- Closes one end of a rail guide block and turns four rows of 4 mm balls through 180 degrees at 1.5 m/s. Datum: body's end face, on the centreline at the underside.
- Balls leave at y ±10, z 12.6 and 6.6, and return at y ±17.83, z 14.26 and 4.94.
- Half-round guides, radius 2.6 and 13 long, form the turns' insides; axes upright at y ±13.91, centred at z 9.6. A notch 2 wide and 0.8 deep at mid-height faces the return rows, so that they can seat one way only.
- Body: 44 x 25.4; M2.5 threads at y ±8.5, z 21 and y ±19, z 9.6, the latter in seats 4.2 wide, 1 deep.
- Rail: 20 wide, top at z 12.9.
- Retainer tabs enter 3 mm: 8 x 1.4 at z 14.9; 1.5 square at y ±8.85, z 2.95.
- Seal strips, 3 x 0.6, pass at y ±11.7 to 14.7, z 1, above a 0.8 thick rubber lip that reaches the rail.
- The outer face carries a removable seal, held at y ±19.
- Grease at 5 bar: M6 x 0.75 at z 19.4, also from sides and top.
- 200,000 a year, to 80 °C.

A 0.26 g ball at 1.5 m/s in a 4 mm turn presses with only 0.15 N, so acetal will do, and 200,000 a year pay for an injection mould with slides.

The cap is 9.5 mm thick and 43 x 24.6 mm, inside the body's outline. Its turning pockets are 4.4 mm wide and open toward the body, along the pull. Bosses of 4.1 mm round the outer screws fit the body's seats with 0.05 mm a side and line up turns and bores.

The upper screws' heads sink 6.5 mm deep, below the seal, so the cap stays fixed when the seal comes off. A 1.6 mm wide channel in the inner face, closed by the body, joins the ports to both guides. A rib in each guide's seat enters the notch and keeps out a reversed guide. Retainer sockets are 3.4 mm deep, leaving 0.4 mm for growth. The legs and upper corners are cored. End and side ports are tapped after moulding.

The part in FreeCAD (millimetres):

```python
"""End cap."""

import FreeCAD as App
import Part
from FreeCAD import Vector
from math import cos, radians, sin, tan

X = Vector(1, 0, 0)
RAIL_W, RAIL_H, RAIL_WAIST = 20, 17.5, 14
RAIL_FOOT = -4.6
RAIL_TOP = RAIL_FOOT + RAIL_H
WAIST_Z = 2.6  # below this the waist flares to the foot at 45 degrees
HEAD_RISE = 1.5  # of the underside of the rail's head, from waist to flank
RAIL_GAP = 0.3  # to body, caps and retainers
PLAY, SNUG = 0.1, 0.05  # a side: round strips and tabs, and round what lines up the balls' way
BALL_D = 4  # for preload the balls are graded a few microns over this
WAY_D = 4.4  # their way through turns and return bores
RACE_R = 0.51 * BALL_D
CONTACT = 45  # degrees, face to face
ROW_Y, MID_Z, ROW_DZ = RAIL_W / 2, 9.6, 3
TURN_R, TURN_TILT = 4, 12  # the circuits splay outward, to leave room for a screw between them
TURN_Y = ROW_Y + TURN_R * cos(radians(TURN_TILT))
TURN_DZ = ROW_DZ + TURN_R * sin(radians(TURN_TILT))
CIRCUITS = [(side, level) for side in (1, -1) for level in (1, -1)]
BORES = [(side * (2 * TURN_Y - ROW_Y), MID_Z + level * (2 * TURN_DZ - ROW_DZ)) for side, level in CIRCUITS]
BODY_H = 25.4
MOUTH = 0.25  # chamfer of the holes
LEAD_IN = WAY_D / 2 + MOUTH  # radius of the mouths of the balls' way
CHANNEL_W = 19.4
CHANNEL_H = 15.7
SCREW_CLEAR = 2.7
SEAL_SCREW_Y = 19
CAP_SCREW_Y, CAP_SCREW_Z = 8.5, 21  # above the grease channel
SEAL_SCREWS = [(side * SEAL_SCREW_Y, MID_Z) for side in (1, -1)]
CAP_SCREWS = [(side * CAP_SCREW_Y, CAP_SCREW_Z) for side in (1, -1)]
CAP_T, CAP_W, CAP_H, CAP_R = 9.5, 43, 24.6, 1
DRAFT = 0.5
PORT_Z, PORT_D, PORT_PITCH = BODY_H - 6, 6, 0.75  # end port, for a grease nipple M6 x 0.75
PORT_TAPPED = 8
SIDE_X = 6
SIDE_Z = 20
SIDE_MOUTH = 3.8
SEAT_X, SEAT_D, SEAT_DEEP = 4.75, 7.5, 0.4  # top port, for an O-ring 4.5 x 1.5
PILOT_D, PILOT_DEEP = 1, 0.3  # its floor is pierced here if oil is fed from the table
DUCT_L, DUCT_TOP = 5.75, 23.4  # leads from under the pilot to the channel, over plug or nipple
SIDE_D = 3
SIDE_PITCH = 0.5
SIDE_THREAD, SIDE_DEEP, SIDE_WAY = 7.2, 9, 2
BOSS_D = 4.2
BOSS_H = 0.8
BOSS_LEAD = 0.2
HEAD_ROOM, HEAD_FLOOR = 5, 3  # round and under the heads of the screws
OIL_Z, OIL_W, OIL_DEEP = 17.8, 1.6, 1.2
SCOOP_X, SCOOP_RAMP = 4.1, 60  # the tongues' blunt tips, and their ramps' degrees to the rail
CAP_WALL, CORE_DEEP, CORE_LOW, CORE_TOP = 1.3, 2, 3.1, 16.5  # coring of the legs
CORE_D, CORE_Y, CORE_Z, CORE_L = 2.8, 7, 16, 6  # coring of the bridge
CORNER_W, CORNER_H, CORNER_DEEP = 4.2, 5.4, 2.8  # coring of the upper corners
GUIDE_R, GUIDE_L = 2.6, 13
KEY_W, KEY_Y = 2, 1.8  # a notch toward the return bores takes a rib of the cap: the guide seats one way only
GUIDES = [App.Placement(Vector(0, 0, MID_Z), App.Rotation(X, flip))
          * App.Placement(Vector(0, TURN_Y, 0), App.Rotation()) for flip in (0, 180)]
END_PLAY = 0.4  # at each shoulder and tip: acetal outgrows the steel by 0.4 in all at 80 C
TAB_L = 3
TAB_W, TAB_T = 8, 1.4
TAB_Z = CHANNEL_H - PLAY - TAB_T / 2
KEEP_TOP = 6.5
LUG_W, LUG_Z, LUG_CORNER = 1.5, 2.95, 0.85  # the tabs of the lower retainers
BOND_W = 1.5
STRIP_W = 3
STRIP_T = 0.6
STRIP_Y, STRIP_Z = 11.7, 1  # its inner lower edge


def grown(corners, gap):
    """The corners of a polygon in the yz plane, counterclockwise as seen from +x, moved out by a gap."""
    moved = []
    for before, corner, after in zip(corners[-1:] + corners[:-1], corners, corners[1:] + corners[:1]):
        a, b = (corner - before).normalize(), (after - corner).normalize()
        moved.append(corner + (a + b).cross(X) * (gap / (1 + a.dot(b))))
    return moved


def drafted(corners, length, angle=DRAFT):
    """A polygon in the yz plane, extruded along x and widening by an angle."""
    ends = [corner + X * length for corner in grown(corners, length * tan(radians(angle)))]
    sides = zip(corners, corners[1:] + corners[:1], ends[1:] + ends[:1], ends)
    faces = [Part.Face(Part.makePolygon([*face, face[0]])) for face in [*sides, corners[::-1], ends]]
    return Part.makeSolid(Part.makeShell(faces))


def rectangle(y, z, width, height):
    """The corners of a rectangle in the yz plane, from its lower corner."""
    return [Vector(0, y, z), Vector(0, y + width, z), Vector(0, y + width, z + height), Vector(0, y, z + height)]


def rounded(middle, width, height, radius):
    """A rectangle with round corners, parallel to the yz plane."""
    arcs = []
    for start, side, level in ((0, 1, 1), (90, -1, 1), (180, -1, -1), (270, 1, -1)):
        centre = middle + Vector(0, side * (width / 2 - radius), level * (height / 2 - radius))
        arcs.append([centre + Vector(0, radius * cos(radians(a)), radius * sin(radians(a)))
                     for a in (start, start + 45, start + 90)])
    edges = []
    for arc, after in zip(arcs, arcs[1:] + arcs[:1]):
        edges += [Part.Arc(*arc).toShape(), Part.LineSegment(arc[2], after[0]).toShape()]
    return Part.Wire(edges)


def drafted_round(middle, width, height, radius, length):
    """A rectangle with round corners, extruded along x and narrowing by the draft."""
    inset = length * tan(radians(DRAFT))
    end = rounded(middle + X * length, width - 2 * inset, height - 2 * inset, radius - inset)
    return Part.makeLoft([rounded(middle, width, height, radius), end], True, True)


def groove_centres(outward):
    """Centres of the arcs that the balls touch at the contact angle: +1 the rail's, -1 the body's."""
    shift = outward * (RACE_R - BALL_D / 2)
    dy, dz = shift * cos(radians(CONTACT)), shift * sin(radians(CONTACT))
    return [(side * (ROW_Y + dy), MID_Z + level * (ROW_DZ + dz)) for side, level in CIRCUITS]


def circuit(side, level):
    """The middle of a circuit, which lies in the xy plane of this place with its raceway toward -y."""
    return App.Placement(Vector(0, side * TURN_Y, MID_Z + level * TURN_DZ),
                         App.Rotation(X, 90 - side * (90 - level * TURN_TILT)))


def rail_section(gap):
    """The section of rail 20 without its grooves, grown by a gap."""
    flank, waist, row = RAIL_W / 2, RAIL_WAIST / 2, MID_Z - ROW_DZ
    half = [(flank, RAIL_FOOT), (flank, WAIST_Z - flank + waist), (waist, WAIST_Z),
            (waist, row), (flank, row + HEAD_RISE), (flank, RAIL_TOP)]
    return grown([Vector(0, y, z) for y, z in half] + [Vector(0, -y, z) for y, z in reversed(half)], gap)


def turning_pocket():
    r = WAY_D / 2
    core = Part.makePolygon([Vector(-TURN_R, 0, r), Vector(0, 0, r), Vector(0, 0, -r), Vector(-TURN_R, 0, -r)])
    rim = Part.Arc(Vector(-TURN_R, 0, -r), Vector(-TURN_R - r, 0, 0), Vector(-TURN_R, 0, r)).toShape()
    return Part.Face(Part.Wire([core, rim])).revolve(Vector(), Vector(0, 0, 1), 360)


def scoop_reliefs():
    """The tongues in the rail's grooves are cut back. The ledges beside them lift a ball over the tip, onto a ramp."""
    gap = RAIL_GAP + PLAY
    box = Part.makeBox(2 * SCOOP_X, CAP_W, 2 * CAP_H, Vector(-SCOOP_X, -CAP_W / 2, -CAP_H))
    ramp = Part.makeCylinder(WAY_D / 2 - SNUG, 2 * TURN_R, Vector(0, -TURN_R, 0), Vector(-1, 0, 0))
    ramp.rotate(Vector(), Vector(0, 0, 1), SCOOP_RAMP)
    reliefs = box.fuse([ramp.transformed(circuit(*c).toMatrix()) for c in CIRCUITS])
    room = rectangle(-RAIL_W / 2 - gap, KEEP_TOP, RAIL_W + 2 * gap, RAIL_TOP + gap - KEEP_TOP)
    return reliefs.common(drafted(room, CAP_T, -DRAFT)).removeSplitter()


def lug_section(play=0):
    y, z = CHANNEL_W / 2 - PLAY - LUG_W, LUG_Z - LUG_W / 2
    corners = [(y + LUG_CORNER, z), (y + LUG_W, z), (y + LUG_W, z + LUG_W), (y, z + LUG_W), (y, z + LUG_CORNER)]
    return grown([Vector(0, *corner) for corner in corners], play)


def cap_blank():
    block = drafted_round(Vector(0, 0, CAP_H / 2), CAP_W, CAP_H, CAP_R, CAP_T)
    tongue_r = RACE_R - RAIL_GAP
    tongues = [Part.makeCone(tongue_r, tongue_r - CAP_T * tan(radians(DRAFT)), CAP_T, Vector(0, y, z), X)
               for y, z in groove_centres(1)]
    rail = drafted(rail_section(RAIL_GAP), CAP_T).cut(tongues)
    # Slots for the bottom seals
    bond_y = STRIP_Y + BOND_W + 2 * PLAY
    slots = [drafted(rectangle(-bond_y, -STRIP_Z, 2 * bond_y, 2 * STRIP_Z + PLAY), CAP_T)]
    for y in (STRIP_Y - PLAY, -STRIP_Y - STRIP_W - PLAY):
        slots.append(drafted(rectangle(y, STRIP_Z - PLAY, STRIP_W + 2 * PLAY, STRIP_T + 2 * PLAY), CAP_T))
    return block.cut(rail).cut(slots).removeSplitter()


def guide_blank(play=0):
    """A half cylinder with the notch for the key."""
    length = GUIDE_L + 2 * play
    blank = Part.makeCylinder(GUIDE_R + play, length, Vector(0, 0, -length / 2), Vector(0, 0, 1), 180)
    blank.rotate(Vector(), Vector(0, 0, 1), -90)
    key = Part.makeBox(2 * GUIDE_R, GUIDE_R, KEY_W - 2 * play, Vector(-GUIDE_R, KEY_Y + play, play - KEY_W / 2))
    return blank.cut(key)


tapped = True

cap, pocket, reliefs = cap_blank(), turning_pocket(), scoop_reliefs()
seat, socket = guide_blank(SNUG), lug_section(SNUG)
core_y = RAIL_W / 2 + RAIL_GAP + CAP_WALL

# Coring
core_x, core_end, post_r = CAP_T - CORE_DEEP, CAP_W / 2 - CAP_WALL, SCREW_CLEAR / 2 + CAP_WALL
outline = [Vector(core_x, y, z) for y, z in (
    (SEAL_SCREW_Y, MID_Z + post_r), (core_end, MID_Z + post_r), (core_end, CORE_TOP), (core_y, CORE_TOP),
    (core_y, CORE_LOW), (core_end, CORE_LOW), (core_end, MID_Z - post_r), (SEAL_SCREW_Y, MID_Z - post_r))]
post = Part.Arc(outline[-1], Vector(core_x, SEAL_SCREW_Y - post_r, MID_Z), outline[0]).toShape()
coring = Part.Face(Part.Wire([Part.makePolygon(outline), post])).extrude(X * CORE_DEEP)
coring = coring.makeFillet(CAP_R / 2, [e for e in coring.Edges if e.BoundBox.XLength > CORE_DEEP / 2
                                       and abs(e.CenterOfMass.y - SEAL_SCREW_Y) > CAP_R / 2])
cap = cap.cut([coring, coring.mirror(Vector(), Vector(0, 1, 0))])
cap = cap.cut([Part.makeCylinder(CORE_D / 2, CORE_L, Vector(CAP_T - CORE_L, y, CORE_Z), X)
               for y in (CORE_Y, -CORE_Y)])
corner_y, corner_z = CAP_W / 2 - CAP_WALL - CORNER_W / 2, CAP_H - CAP_WALL - CORNER_H / 2
cap = cap.cut([Part.Face(rounded(Vector(0, y, corner_z), CORNER_W, CORNER_H, CAP_R / 2)).extrude(X * CORNER_DEEP)
               for y in (corner_y, -corner_y)])

# Turning pockets, which run out in scoops at the rail, and seats of the return guides
for c in CIRCUITS:
    cap = cap.cut(pocket.transformed(circuit(*c).toMatrix()))
cap = cap.cut(reliefs)
for guide in GUIDES:
    cap = cap.cut(seat.transformed(guide.toMatrix()))
for y, z in BORES:  # lead-in from the return bores
    cap = cap.cut(Part.makeCone(LEAD_IN, 0, LEAD_IN, Vector(0, y, z), X))

# Grease channel, from the end port and the side ports down to the guides
channel = Part.makeBox(OIL_DEEP, 2 * TURN_Y, OIL_W, Vector(0, -TURN_Y, OIL_Z - OIL_W / 2))
channel = channel.fuse([Part.makeBox(OIL_DEEP, OIL_W, SIDE_Z - MID_Z, Vector(0, y - OIL_W / 2, MID_Z))
                        for y in (TURN_Y, -TURN_Y)]).removeSplitter()
cap = cap.cut(channel)

# Sockets for the retainers
lug = Part.Face(Part.makePolygon(socket + socket[:1])).extrude(X * (TAB_L + END_PLAY))
tab = Part.makeBox(TAB_L + END_PLAY, TAB_W + 2 * PLAY, TAB_T + 2 * PLAY,
                   Vector(0, -TAB_W / 2 - PLAY, TAB_Z - TAB_T / 2 - PLAY))
cap = cap.cut([lug, lug.mirror(Vector(), Vector(0, 1, 0)), tab])

# Locating bosses
for y, z in SEAL_SCREWS:
    boss = Part.makeCylinder(BOSS_D / 2 - SNUG, BOSS_H, Vector(0, y, z), Vector(-1, 0, 0))
    boss = boss.makeChamfer(BOSS_LEAD, [e for e in boss.Edges if e.BoundBox.XMax < -BOSS_H / 2])
    cap = cap.fuse(boss)

# Screw holes and the end port
for y, z in SEAL_SCREWS:
    cap = cap.cut(Part.makeCylinder(SCREW_CLEAR / 2, CAP_T + BOSS_H, Vector(-BOSS_H, y, z), X))
for y, z in CAP_SCREWS:
    cap = cap.cut(Part.makeCylinder(SCREW_CLEAR / 2, CAP_T, Vector(0, y, z), X))
    cap = cap.cut(Part.makeCylinder(HEAD_ROOM / 2, CAP_T - HEAD_FLOOR, Vector(HEAD_FLOOR, y, z), X))
cap = cap.cut(Part.makeCylinder((PORT_D - PORT_PITCH) / 2, CAP_T, Vector(0, 0, PORT_Z), X))
if tapped:
    cap = cap.cut(Part.makeCylinder(PORT_D / 2, PORT_TAPPED, Vector(CAP_T - PORT_TAPPED, 0, PORT_Z), X))

# Side ports and their passages to the channel
for side in (1, -1):
    mouth, inward = Vector(SIDE_X, side * CAP_W / 2, SIDE_Z), Vector(0, -side, 0)
    cap = cap.cut(Part.makeCylinder((SIDE_D - SIDE_PITCH) / 2, SIDE_DEEP, mouth, inward))
    if tapped:
        cap = cap.cut(Part.makeCylinder(SIDE_D / 2, SIDE_THREAD, mouth, inward))
        cap = cap.cut(Part.makeCone(SIDE_MOUTH / 2, 0, SIDE_MOUTH / 2, mouth, inward))
    cap = cap.cut(Part.makeCylinder(SIDE_WAY / 2, SIDE_X, Vector(0, side * TURN_Y, SIDE_Z), X))

# Top port and its duct
cap = cap.cut(Part.makeCylinder(SEAT_D / 2, SEAT_DEEP, Vector(SEAT_X, 0, CAP_H - SEAT_DEEP)))
cap = cap.cut(Part.makeCylinder(PILOT_D / 2, SEAT_DEEP + PILOT_DEEP,
                                Vector(SEAT_X, 0, CAP_H - SEAT_DEEP - PILOT_DEEP)))
cap = cap.cut(drafted_round(Vector(0, 0, (PORT_Z + DUCT_TOP) / 2), OIL_W, DUCT_TOP - PORT_Z, OIL_W / 4, DUCT_L))

result = cap.removeSplitter()
Part.show(result)
```
